Five ring chokes, potted in resin, hang in this housing behind the back plate of an outdoor solar inverter, and it must pass their heat to fan air that rises past it while keeping water out of five 58 mm lead holes in the plate (IP66, C5 near the sea). With the plate's rear face and the middle choke as datum, the chokes sit at 82 mm pitch in a level row, each 76 mm in diameter and reaching from 9 to 73 mm deep, on 1 mm pads; M5 threads in the plate lie 53 mm above and below the row, at 58 and 174 mm to either side. The duct is 122 mm deep, another casting starts 230 mm to the right and a heat sink 85 mm below; filled, the housing weighs an estimated 11.5 kg and must hold four times that, and 20,000 are needed a year. The housing is earthed through its screws.

A trough, a sealing flange and cooling fins in one piece, 20,000 times a year, suit die casting in A380, powder coated against salt. Only the seats under the screw heads stay bare, because the housing is earthed through them.

The trough is 414 × 84 mm at its mouth and 74 mm deep, which holds the chokes, their pads and 9 mm in front of them. Its 3 mm walls lean by 1.5° to leave the die.

On the back stand 33 upright fins, in line with the air. They are 72 mm long and 28 mm high and add 33 × 2 × 0.072 × 0.028 = 0.13 m² to a back of 0.036 m². They end 105 mm from the plate, inside the duct.

The 5 mm flange carries the gasket groove between the trough and the screws, so the screw holes stay outside the seal. Four times the weight is 451 N. Even if it all hung at the fin tips, each upper screw would be pulled with only 451 × 105 / 106 / 4 = 112 N.

The model, in FreeCAD:

```python
"""Boost shell, drawn lying with its mouth up.

z = 0 is the plate's rear face, the middle choke is at x = y = 0, and y points up once the housing hangs.
"""

import math
import FreeCAD as App
import Part
from FreeCAD import Vector

DOWN = Vector(0, 0, -1)
UP = Vector(0, 0, 1)


def grid(xs, ys):
    return [(x, y) for y in ys for x in xs]


def row(middle, pitch, count):
    return [middle + pitch * (k - (count - 1) / 2) for k in range(count)]


DRAFT = 1
CORE_DRAFT = 1.5
CAST = 3
ROOT_R, TIGHT_R = 0.8, 0.5  # inside corners of mouldings and castings; the smaller where another piece comes near
CLEAR = {3: 3.4, 4: 4.5, 5: 5.5, 6: 6.6}
GROOVE_W = 4.6
GROOVE_DEPTH = 2.4
FLANGE_T = 5
SHELL_FLANGE, SHELL_SEAL, SHELL_SCREW, SHELL_R, SHELL_FIN, SHELL_FIN_H, SHELL_FIN_PITCH = 17, 4, 11, 10, 3.2, 28, 12
BOOST_ROOM = (414, 84, 74)
BOOST_SCREWS = grid(row(0, 116, 4), row(0, BOOST_ROOM[1] + 2 * SHELL_SCREW, 2))


def outline(arcs):
    """A closed wire of arcs joined by straight lines."""
    edges = []
    for k, arc in enumerate(arcs):
        following = arcs[(k + 1) % len(arcs)]
        edges += [arc, Part.makeLine(arc.Vertexes[-1].Point, following.Vertexes[0].Point)]
    return Part.Wire(edges)


def rectangle(width, height, radius, z=0):
    x, y = width / 2 - radius, height / 2 - radius
    corners = [(x, y), (-x, y), (-x, -y), (x, -y)]
    return outline([
        Part.makeCircle(radius, Vector(cx, cy, z), UP, 90 * k, 90 * k + 90)
        for k, (cx, cy) in enumerate(corners)
    ])


def slot(length, width, z=0):
    """A slot along y."""
    y = (length - width) / 2
    return outline([
        Part.makeCircle(width / 2, Vector(0, y, z), UP, 0, 180),
        Part.makeCircle(width / 2, Vector(0, -y, z), UP, 180, 360),
    ])


def block(width, height, radius, depth, taper):
    """A rounded block down from z = 0, narrowing by the taper."""
    inset = depth * math.tan(math.radians(taper))
    top = rectangle(width, height, radius)
    bottom = rectangle(width - 2 * inset, height - 2 * inset, radius - inset, -depth)
    return Part.makeLoft([top, bottom], True, True)


def track(path, width, depth, taper):
    """A rounded frame about its middle line: a gasket or its groove."""
    outer = block(path[0] + width, path[1] + width, path[2] + width / 2, depth, taper)
    inner = block(path[0] - width, path[1] - width, path[2] - width / 2, depth, -taper)
    return outer.cut(inner)


def edges_at(shape, z, x_limit=math.inf, y_limit=math.inf):
    """The edges at a height, with their centres inside the limits."""
    chosen = []
    for edge in shape.Edges:
        centre = edge.CenterOfMass
        if abs(centre.z - z) < 0.01 and abs(centre.x) < x_limit and abs(centre.y) < y_limit:
            chosen.append(edge)
    return chosen


def shell_seal(room):
    return room[0] + 2 * SHELL_SEAL, room[1] + 2 * SHELL_SEAL, SHELL_R + SHELL_SEAL


def shell_room(room, wall=0):
    depth = room[2] + wall
    body = block(room[0] + 2 * wall, room[1] + 2 * wall, SHELL_R + wall, depth, CORE_DRAFT)
    return body.makeFillet(2 + wall, edges_at(body, -depth))


room = BOOST_ROOM
screws = BOOST_SCREWS

width, height, depth = room
fins = row(0, SHELL_FIN_PITCH, int((width - SHELL_R) / SHELL_FIN_PITCH))

groove = track(shell_seal(room), GROOVE_W, GROOVE_DEPTH, 2 * CORE_DRAFT)
groove = groove.makeFillet(TIGHT_R, edges_at(groove, -GROOVE_DEPTH))

fin_length = height - SHELL_R - 2
fin_inset = SHELL_FIN_H * math.tan(math.radians(CORE_DRAFT))
fin = Part.makeLoft([
    slot(fin_length, SHELL_FIN),
    slot(fin_length - 2 * fin_inset, SHELL_FIN - 2 * fin_inset, -SHELL_FIN_H),
], True, True)

shell = block(width + 2 * SHELL_FLANGE, height + 2 * SHELL_FLANGE, SHELL_R + SHELL_SCREW, FLANGE_T, 2 * DRAFT)
shell = shell.fuse(shell_room(room, CAST)).removeSplitter()
shell = shell.makeFillet(1.5, edges_at(shell, -FLANGE_T, width / 2 + SHELL_SEAL, height / 2 + SHELL_SEAL))
shell = shell.cut(shell_room(room))
shell = shell.cut(groove)

hole_r = CLEAR[5] / 2
hole_end_r = hole_r + FLANGE_T * math.tan(math.radians(2 * CORE_DRAFT))
for x, y in screws:
    shell = shell.cut(Part.makeCone(hole_r, hole_end_r, FLANGE_T, Vector(x, y, 0), DOWN))

floor = -depth - CAST
shell = shell.multiFuse([fin.translated(Vector(x, 0, floor)) for x in fins]).removeSplitter()
shell = shell.makeFillet(ROOT_R, edges_at(shell, floor, width / 2 - SHELL_R, fin_length / 2))

result = shell
Part.show(result)
```
